The tube loader's shuttle runs above a table while its rack and motor sit below. Link the two through the table, 60 a year.

Heights count from the table's top. The shuttle bar's underside is at +13, the rack's top at -18, and the rack's teeth push at -23. The table is 15 mm thick. Its slot lies along the travel, 15 wide and 81 long with 3 mm corners. Two M4 x 45 screws, 18 mm apart on the slot's centre line, hang from the bar and end in threads in the rack.

The shuttle travels 51 mm. If the motor loses count, this link must stop it against the slot's ends. The motor's peak is 0.6 N m on a pinion of 10 mm radius, so 60 N. It's dry and indoors.

Two jobs meet here: carrying the push from rack to shuttle, and ending the stroke. A plain block of 6061 does both, milled, drilled and anodised.

It is 31 mm high, the distance from rack to bar, so the two long screws clamp all three together. It is 30 mm long because the slot is 81 and the stroke 51. At either end its flat face meets the slot's end, where 60 N on 8 x 15 mm is only 0.5 N/mm².

The slot's rounded corners leave 9 mm of flat at its ends, so I make the lug 8 mm wide. That still leaves 1.75 mm beside each 4.5 mm screw hole and 3.5 mm to the slot's sides.

The teeth push 36 mm below the bar. With the holes taken off, the section resists with 1,030 mm³: 60 N x 36 mm / 1,030 mm³ = 2 N/mm², next to nothing for this alloy.

The model, in FreeCAD:

```python
"""Rack lug."""

import FreeCAD as App
import Part
from FreeCAD import Vector

CLEARANCE = {2: 2.4, 3: 3.4, 4: 4.5, 5: 5.5, 6: 6.6, 8: 9}  # ISO 273 medium


def span(width, middle=0):
    return middle - width / 2, middle + width / 2


TUBE_Z = 22
SHUTTLE_Y = -107
SHUTTLE_Z = (13, TUBE_Z - 1)
PINION = (-186, -65, -48)
PINION_TEETH = 20
RACK_Z = (-28, -18)
RACK_X = PINION[0] - PINION_TEETH / 2 - 5  # the line of its screws
RACK_SCREWS = [Vector(RACK_X, y, SHUTTLE_Z[1] - 4) for y in span(18, SHUTTLE_Y)]


def block(xs, ys, zs):
    """A block between three pairs of faces."""
    return Part.makeBox(xs[1] - xs[0], ys[1] - ys[0], zs[1] - zs[0], Vector(xs[0], ys[0], zs[0]))


def clear(seats, d, length):
    """Clearance holes for screws."""
    return [Part.makeCylinder(CLEARANCE[d] / 2, length, seat, Vector(0, 0, -1)) for seat in seats]


lug = block(span(8, RACK_X), span(30, SHUTTLE_Y), (RACK_Z[1], SHUTTLE_Z[0]))
lug = lug.cut(clear(RACK_SCREWS, 4, 45))

result = lug
Part.show(result)
```
